A camera looks out of a sealed head through a silica window. The window lies on an O-ring in the head's cover, and something has to hold it there.

Datum: the window's centre, on the cover's outer face.

- Opening in the cover: 62 × 48 mm, corners of radius 8. The view through it must stay free: a 4:3 picture, 35° wide, from a lens 83 mm behind the datum along the line of sight.
- Glass: 74 × 60 × 4 mm, corners of radius 14. It must not touch metal on the cover's side.
- O-ring: stands 0.45 mm out of its groove, and should be pressed until the glass is 0.1 mm off the cover.
- Four M3 threads in the cover at (±25, ±35.5), 5.25 mm deep, for screws that enter by 4.5.
- A screw head on the cover begins 42 mm above the centre.
- Hosed down; the window is replaced when scratched. One a year.

The seal depends on one depth, so the frame is milled, from 6061. Its rebate is 4.1 deep for glass of 4.0. When the frame is screwed down onto the cover, the O-ring lifts the glass against the rebate and keeps the 0.1 gap. The ring is then squeezed by 0.35 mm, and overtightening cannot crush the glass.

The rebate measures 74.4 × 60.4, which leaves 0.2 round the glass. The opening repeats the cover's 62 × 48. The view widens outward, but at the frame's face, 90.5 mm from the lens, it is only 57 × 43, so the frame takes nothing from it.

Outside, the frame is 80 × 80 with corners of 16. It is wide above and below, where the screws are, and only 2.8 mm thick beside the glass. Its top edge stays 2 mm from the cover's screw head.

At 7.5 thick it has 3.4 mm over the glass, and M3 × 12 countersunk screws enter the thread by 4.5 mm, and stop 0.75 short of its end.

The model, in CadQuery:

```python
"""Centre bezel."""

import cadquery as cq

CLEARANCE = {2: 2.4, 2.5: 2.9, 3: 3.4, 4: 4.5, 5: 5.5, 6: 6.6, 8: 9, 10: 11}
SUNK_HEAD = 2.24  # ISO 10642, times the thread
GAP = 0.1  # between the glass and the cover
VIEW, VIEW_R, GLASS_LAP, GLASS_T, BEZEL_RIM, BEZEL_T = (62, 48), 8, 6, 4, (9, 16), 7.5  # VIEW passes the lens's 35 degrees


def plate(width, height, r, thickness):
    """A plate with rounded corners, centred on the origin and standing on z = 0."""
    return cq.Workplane("XY").box(width, height, thickness, centered=(True, True, False)).edges("|Z").fillet(r)


def window(margin, depth):
    """A window's opening, grown by a margin."""
    return plate(length + 2 * margin, width + 2 * margin, VIEW_R + margin, depth)


length, width = VIEW
frame = (
    plate(length + 2 * BEZEL_RIM[0], width + 2 * BEZEL_RIM[1], BEZEL_RIM[1], BEZEL_T)
    .cut(window(0, BEZEL_T))
    .cut(window(GLASS_LAP + 0.2, GLASS_T + GAP))
)

# countersunk M3 bolts
result = (
    frame.faces(">Z")
    .workplane(origin=(0, 0, BEZEL_T))
    .rarray(length - 12, width + 2 * (BEZEL_RIM[1] - 4.5), 2, 2)
    .cskHole(CLEARANCE[3], SUNK_HEAD * 3, 90)
)
```
